The output end of a 37 mm gearbox bolts to a 3 mm bracket and carries the wheel shaft's main bearing. Datum: the bracket's inner face on the gearbox's centre line, x toward the shaft, y a quarter turn anticlockwise from it seen from outside, depth measured into the box. The shaft is at (7, 0) in a bush 6 x 9 x 10 mm, centred 0.7 mm outside the datum, which takes about 100 N from wheel and gear at stall. The bracket has a 12.2 mm pilot hole there, countersunk to 13.2 mm on the box's side, and six M3 screws on radius 15.5, from 30 degrees in steps of 60, entering 3 mm. A coupler turns 7.5 mm outside. Three 2.5 mm pins at (-4.47, -7.81), (-7.47, 0.67) and (-1.00, 8.94) end 1.5 mm deep; their gears end at depths 11.4, 8.1 and 4.8. The shaft's own gear, 18.7 mm across, ends 4.7 mm deep. A tube, 35.4 mm inside, ends 2.5 mm deep, held by three countersunk M2 screws at 60, 180 and 300 degrees on the same radius. Make 6,000 a year.

At 100 N the shaft presses on its 6 x 10 mm bush with under 2 MPa, so the plate mainly has to hold the bush square. Zinc die casting suits the posts and boss at this volume. The bush seat is cut after casting, together with the 2.58 mm pin holes, from the side that bush and pins enter; the wider 2.7 mm part of each pin hole is drilled from the outer face.

A 12 mm boss, 6.5 mm high, fills the bracket's pilot and stops 1 mm short of the coupler. Inside it the bush is pressed home against a 0.8 mm lip.

Posts reach down to 0.2 mm from each gear. Their holes are 2.58 mm, so three fixed pins can enter together, and guide over a 3 mm land with a lead-in, then open to 2.7 mm. The plate is 4 mm thick at the M3 threads, 1 mm more than the screws enter.

The part in CadQuery (millimetres):

```python
"""Gearbox face. z runs outward from the far end of the gearbox: the bracket's inner face is at z = 21.5, and depth is 21.5 - z."""

from math import acos, cos, degrees, radians, sin, tan
import cadquery as cq

DRAFT, CAST_FILLET = 1.5, 0.4  # die castings and mouldings
LEAD_IN = 0.3
M3 = 3
M2_CLEAR = 2.2
BOX_D, BOX_L = 37, 21.5
OFFSET = 7  # output shaft from the middle
BOLT_R, MOUNT_ANGLES, TIE_ANGLES = 15.5, range(30, 360, 60), (60, 180, 300)  # 37 mm gearmotor face, six M3 on 31
BOSS_D, BOSS_H, BOSS_CHAMFER = 12, 6.5, 0.6
SPIGOT_D = 35.2
FACE_T, FACE_FLANGE = 4, 2.5
CRESCENT_R, CRESCENT_IN, CRESCENT_DEEP, CRESCENT_TIP = 12, 8, 1, 1
POST_D = 4.2
END_PLAY = 0.2
PIN_SLIP = 2.58
PIN_LAND, PIN_RELIEF = 3, 2.7  # the face guides each pin over a short land only
FRONT_BUSH = (6, 9, 10)
LIP_D, LIP_T = 7, 0.8  # the front bush is pressed home against this lip of the boss
TIE_SINK = 4.6
MODULE = 0.5
PINION_TEETH, WHEEL_TEETH = 12, (24, 24, 30, 36)
PIN_RADII = (9, 7.5, 9)  # each pin from the middle
FIRST_LEVEL = 3.6
LEVEL_STEP = 3.3
WHEEL_W = 2.5
PINION_W = 4


def polar(radius, angle):
    return radius * cos(radians(angle)), radius * sin(radians(angle))


def lean(height, angle=DRAFT):
    return height * tan(radians(angle))


def gear_centres():
    """Motor, three pins and output, each a mesh distance from the next."""
    centres, radius, angle = [(OFFSET, 0)], OFFSET, 0
    for pin, count in zip(PIN_RADII[::-1], WHEEL_TEETH[::-1]):
        mesh = MODULE * (PINION_TEETH + count) / 2
        angle += degrees(acos((radius**2 + pin**2 - mesh**2) / (2 * radius * pin)))
        radius = pin
        centres = [polar(pin, angle), *centres]
    return [(0, 0), *centres]


MOUNT_HOLES = [polar(BOLT_R, a) for a in MOUNT_ANGLES]
TIE_HOLES = [polar(BOLT_R, a) for a in TIE_ANGLES]
GEAR_AT = gear_centres()
PINS_AT = GEAR_AT[1:4]
LEVELS = [FIRST_LEVEL + k * LEVEL_STEP for k in range(3)]
FACE_Z, SHOULDER_Z = BOX_L - FACE_T, BOX_L - FACE_FLANGE
POST_ENDS = [level + WHEEL_W + PINION_W + END_PLAY for level in LEVELS]  # of the posts in the face
LIP_Z = BOX_L + BOSS_H - LIP_T


def is_root(edge):
    """Whether a circular edge is the root of a post or of the boss."""
    z, radius = edge.Center().z, edge.radius()
    post = abs(z - FACE_Z) < 0.01 and radius < POST_D
    boss = abs(z - BOX_L) < 0.01 and abs(radius - BOSS_D / 2) < 0.01
    return post or boss


def face_casting():
    """The gearbox face before its holes are cut."""
    spigot, boss = SPIGOT_D / 2, BOSS_D / 2
    face = (
        cq.Workplane("XZ")
        .polyline([(0, FACE_Z), (spigot - LEAD_IN, FACE_Z), (spigot - lean(SHOULDER_Z - FACE_Z), FACE_Z + LEAD_IN),
                   (spigot, SHOULDER_Z), (BOX_D / 2, SHOULDER_Z), (BOX_D / 2, BOX_L), (0, BOX_L)])
        .close()
        .revolve(360, (0, 0), (0, 1))
    )
    crescent = (
        cq.Workplane("XY", origin=(0, 0, BOX_L - CRESCENT_DEEP))
        .circle(CRESCENT_R)
        .extrude(CRESCENT_DEEP)
        .cut(cq.Workplane("XY", origin=(OFFSET, 0, BOX_L - CRESCENT_DEEP)).circle(CRESCENT_IN).extrude(CRESCENT_DEEP))
        .edges("|Z")
        .fillet(CRESCENT_TIP)
    )
    face = (
        face.cut(crescent)
        .union(cq.Workplane(obj=cq.Solid.makeCone(boss, boss - lean(BOSS_H), BOSS_H, cq.Vector(OFFSET, 0, BOX_L))))
        .faces(">Z")
        .edges()
        .chamfer(BOSS_CHAMFER)
    )
    for at, end in zip(PINS_AT, POST_ENDS):  # a post over each cluster
        high = FACE_Z - end
        post = cq.Solid.makeCone(POST_D / 2, POST_D / 2 + lean(high), high, cq.Vector(*at, end))
        face = face.union(cq.Workplane(obj=post))
    return face.edges("%CIRCLE").filter(is_root).fillet(CAST_FILLET)  # roots of the posts and the boss


face = face_casting()
for points, d in (([(OFFSET, 0)], LIP_D), (PINS_AT, PIN_SLIP), (MOUNT_HOLES, M3)):
    face = face.copyWorkplane(cq.Workplane("XY", origin=(0, 0, BOX_L + BOSS_H))).pushPoints(points).hole(d)
face = (
    face.copyWorkplane(cq.Workplane("XY", origin=(0, 0, BOX_L)))
    .pushPoints(TIE_HOLES)
    .cskHole(M2_CLEAR, TIE_SINK, 90)
)
# bush seat
face = face.cut(cq.Workplane("XY", origin=(OFFSET, 0, FACE_Z)).circle(FRONT_BUSH[1] / 2).extrude(LIP_Z - FACE_Z))
for at, end in zip(PINS_AT, POST_ENDS):
    face = face.cut(cq.Workplane("XY", origin=(*at, end + PIN_LAND)).circle(PIN_RELIEF / 2).extrude(BOX_L))
for mouths, d in (([(OFFSET, 0, FACE_Z)], FRONT_BUSH[1]), ([(*at, end) for at, end in zip(PINS_AT, POST_ENDS)], PIN_SLIP)):
    for mouth in mouths:  # lead-ins
        face = face.cut(cq.Workplane(obj=cq.Solid.makeCone(d / 2 + LEAD_IN, d / 2, LEAD_IN, cq.Vector(*mouth))))

result = face
```
